A saw unit moves up and down on four guide blocks, and this part joins the unit to them. Datum: the saw's upright turning axis, and the underside of the carrier's floor.

The blocks' centres are 190 mm to either side, at heights of 70 and 285 mm; their faces lie 295 mm behind the axis. Each block is 70 wide and 84 high, with four M8 threads, 57 mm apart across and 45 up. The floor, 19 mm thick, meets your part's front at the bottom, with an upright gusset 128 mm to each side.

The whole unit weighs 155 kg and hangs 240 mm ahead of the blocks' faces. The blade adds up to 175 N, 777 mm below the blocks' middle. The blocks bind unless all four seats lie in one plane, square to the floor. An air cylinder, 405 mm ahead of the blocks' faces, lifts the unit, so spare weight is unwelcome. 20 a year.

The cylinder lifts 165 mm ahead of the weight. Together with the blade's force, that pulls one pair of blocks with up to (1,520 x 0.165 + 136) / 0.215 = 1.8 kN. That is modest; flat seats matter more.

The part is one S235 plate, 480 x 335 x 19.05 mm, just larger than the area the blocks cover. It is laser-cut 6.35 mm thicker. Welding the floor and gussets pulls it out of flat, so the side toward the blocks is milled only after welding and stress relief, square to the floor. The sixteen 9 mm screw holes are drilled after that.

A window of 180 x 170 mm with 30 mm corners lies between the gussets, and takes 4.5 kg off the load on the cylinder. The gussets pass between the window and the screw heads.

The model, in build123d:

```python
"""Carrier back. The saw's turning axis stands at x = -280, y = -545; the underside of the carrier's floor lies at z = 1745."""

from functools import cache
from build123d import *

P13 = 12.7
P19 = 19.05
P25 = 25.4
P32 = 31.75
CLEARANCE = {3: 3.4, 5: 5.5, 6: 6.6, 8: 9, 10: 11, 12: 13.5, 16: 17.5}  # ISO 273, medium
BLOCK = {35: (100, 112, 48, 82, 62, 10), 30: (90, 98, 42, 72, 52, 10), 25: (70, 84, 36, 57, 45, 8)}  # flanged blocks: width, length, height, holes across, along, screw
GROUT = 3.175
PAD = P13 + GROUT
SADDLE_BACK = -PAD - BLOCK[35][2]
SADDLE_FACE = SADDLE_BACK - P25
Z_BAR = 50.8
SLIDE_BACK = SADDLE_FACE - Z_BAR - BLOCK[30][2]
SLIDE_FACE = SLIDE_BACK - P32
SAW_X = -280
DROP_RAILS = 190
DROP_RAIL_MID = 1800
DROP_BLOCKS = (1815, 2030)
CARRIER_BACK = SLIDE_FACE - BLOCK[25][2]
CARRIER_Z = (1745, 1865)
CUT = Mode.SUBTRACT
WAYS = {"+X": (1, 0, 0), "-X": (-1, 0, 0), "+Y": (0, 1, 0), "-Y": (0, -1, 0), "+Z": (0, 0, 1), "-Z": (0, 0, -1)}
BOTH = (-1, 1)


def at(x=0, y=0, z=0, up="+Z", along=None):
    """A place whose z points `up` and whose x points `along`."""
    return Location(Plane((x, y, z), WAYS[along or ("+Y" if up[1] == "X" else "+X")], WAYS[up]))


def point(axis, a, u, v):
    return {"X": (a, u, v), "Y": (u, a, v), "Z": (u, v, a)}[axis]


def grid(us, vs):
    return [(u, v) for u in us for v in vs]


def four(du, dv, u=0, v=0):
    return grid((u - du / 2, u + du / 2), (v - dv / 2, v + dv / 2))


def outline(*corners):
    """A sketch through corners (u, v) or (u, v, radius)."""
    with BuildSketch() as sketch:
        Polygon(*[c[:2] for c in corners], align=None)
        for u, v, radius in (c for c in corners if len(c) > 2 and c[2]):
            fillet(sketch.vertices().sort_by_distance((u, v, 0))[0], radius)
    return sketch.sketch


def rect(u0, u1, v0, v1, r=0):
    (u0, u1), (v0, v1) = sorted((u0, u1)), sorted((v0, v1))
    return outline((u0, v0, r), (u1, v0, r), (u1, v1, r), (u0, v1, r))


def centred(w, h, r=0, u=0, v=0):
    return rect(u - w / 2, u + w / 2, v - h / 2, v + h / 2, r)


def prism(axis, a, b, sketch, mode=Mode.ADD):
    """Extrudes a sketch along X (drawn in y, z), Y (x, z) or Z (x, y) from a to b."""
    a, b = sorted((a, b))
    plane = {"X": Plane.YZ.offset(a), "Y": Plane.XZ.offset(-a), "Z": Plane.XY.offset(a)}[axis]
    extrude(plane * sketch, b - a, dir=WAYS["+" + axis], mode=mode)


class Screws(list):
    """The places of one set of screws. Their heads look `way` and bear at `face`; they pass `grip` before the thread takes them."""

    def __init__(self, d, way, face, grip, spots):
        super().__init__(at(*point(way[1], face, u, v), way) for u, v in spots)
        self.d, self.grip = d, grip

    def within(self, frame):
        """The same screws, as the piece that carries `frame` sees them."""
        moved = Screws(self.d, "+Z", 0, self.grip, [])
        moved.extend(frame * place for place in self)
        return moved


def bores(screws, d, start, end):
    with Locations(*[place * Pos(0, 0, -(start + end) / 2) for place in screws]):
        Cylinder(d / 2, end - start, mode=CUT)


def clear(*sets):
    for screws in sets:
        bores(screws, CLEARANCE[screws.d], 0, screws.grip)


def on(frames, places):
    return [frame * place for frame in frames for place in places]


DROP_RAIL_FRAMES = [at(SAW_X + s * DROP_RAILS, SLIDE_FACE, DROP_RAIL_MID, "-Y", "+Z") for s in BOTH]


def block_screws(size, grip):
    return Screws(BLOCK[size][5], "+Z", BLOCK[size][2] + grip, grip, four(BLOCK[size][4], BLOCK[size][3]))


DROP_BLOCK_SCREWS = block_screws(25, P19)
DROP_CARRIAGE = on(DROP_RAIL_FRAMES, [Pos(z - DROP_RAIL_MID, 0, 0) for z in DROP_BLOCKS])


@cache
def make_carrier_back():
    with BuildPart() as part:
        prism("Y", CARRIER_BACK - P19, CARRIER_BACK, rect(SAW_X - 240, SAW_X + 240, CARRIER_Z[0], 2080))
        prism("Y", CARRIER_BACK - P19, CARRIER_BACK, centred(180, 170, 30, SAW_X, 1930), CUT)
        clear(*[DROP_BLOCK_SCREWS.within(frame) for frame in DROP_CARRIAGE])
    return part.part


result = make_carrier_back()
```
